The forefinger of a hammer drill's user works a speed switch through a cover. The cover is the part to design. Datum: the tip of the switch's plunger at rest, positive to the rear.

- Plunger: 8 mm round, moves back 8 mm. A spring in the switch returns it. The cover is fixed on it.
- Housing: the front of the grip is at about 11.5. The opening is 25.6 mm high and 18.6 mm wide, with corners of 3.8 mm.
- Behind the opening, ribs on both sides end at 17.5. They are there to keep the cover from being pulled out.
- Switch body: starts at 33.5 and must not be touched at full travel.
- Bare or gloved fingers, concrete dust, thousands of pulls.
- 30,000 pieces a year, in two-part tools if possible.

A finger cover that slides in a plastic housing suits PA6: tough, and good at rubbing. It is a cup, 25 mm high, 18 mm wide and 21.5 mm deep, with 0.3 mm of room a side in the opening. It stands about 13 mm out of the grip, so some 5 mm is left at full pull. Its rear edge then ends 6 mm short of the switch.

The walls are 1.8 mm and the face 2 mm. The outside tapers toward the finger, and the face's edges are rounded by 2.8 mm. Everything opens to the rear, so the mould parts at the hidden rim.

Two lugs at that rim, 10 mm long, stand out 1.3 mm and catch behind the housing's ribs.

A socket 8 mm deep takes the plunger. Its 7.91 mm bore gives a press of 0.09 mm, which is less than the scatter of the two sizes. Some covers will sit loosely; the lugs still keep them in the tool.

CAD program (CadQuery, mm):

```python
"""Trigger. z points back from the finger's face; the tip of the plunger, the brief's datum, is at z = 2."""

import math

import cadquery as cq

TRIGGER_SIZE = (21.5, 18, 25)
PLUNGER = (8, 38)
TRIGGER_LUG = (10, 2.6, 1.5)

deep, wide, high = TRIGGER_SIZE


def tapered_block(length, width, radius, depth, taper=1):
    """Rounded block from the open back down by depth, narrowing towards the finger."""
    inset = depth * math.tan(math.radians(taper))
    back = cq.Sketch().rect(length, width).vertices().fillet(radius)
    front = (
        cq.Sketch()
        .rect(length - 2 * inset, width - 2 * inset)
        .vertices()
        .fillet(radius - inset)
    )
    return (
        cq.Workplane("XY")
        .placeSketch(
            front.moved(cq.Location(cq.Vector(0, 0, deep - depth))),
            back.moved(cq.Location(cq.Vector(0, 0, deep))),
        )
        .loft(ruled=True)
    )


trigger = tapered_block(high, wide, 3.5, deep).faces("<Z").edges().fillet(2.8)
trigger = trigger.cut(tapered_block(high - 3.6, wide - 3.6, 1.8, deep - 2))

# lugs that keep it in the housing
lugs = (
    cq.Workplane("XY", origin=(0, 0, deep - TRIGGER_LUG[2]))
    .pushPoints([(0, wide / 2), (0, -wide / 2)])
    .box(*TRIGGER_LUG, centered=(True, True, False))
)

# socket for the switch's plunger
socket = (
    cq.Workplane("XZ")
    .polyline(
        [
            (PLUNGER[0] / 2 - 0.045, 2),
            (PLUNGER[0] / 2 + 1.6, 2),
            (PLUNGER[0] / 2 + 1.4, 2 + 8),
            (PLUNGER[0] / 2 - 0.045, 2 + 8),
        ]
    )
    .close()
    .revolve(360, (0, 0, 0), (0, 1, 0))
)

result = trigger.union(lugs).union(socket)
```
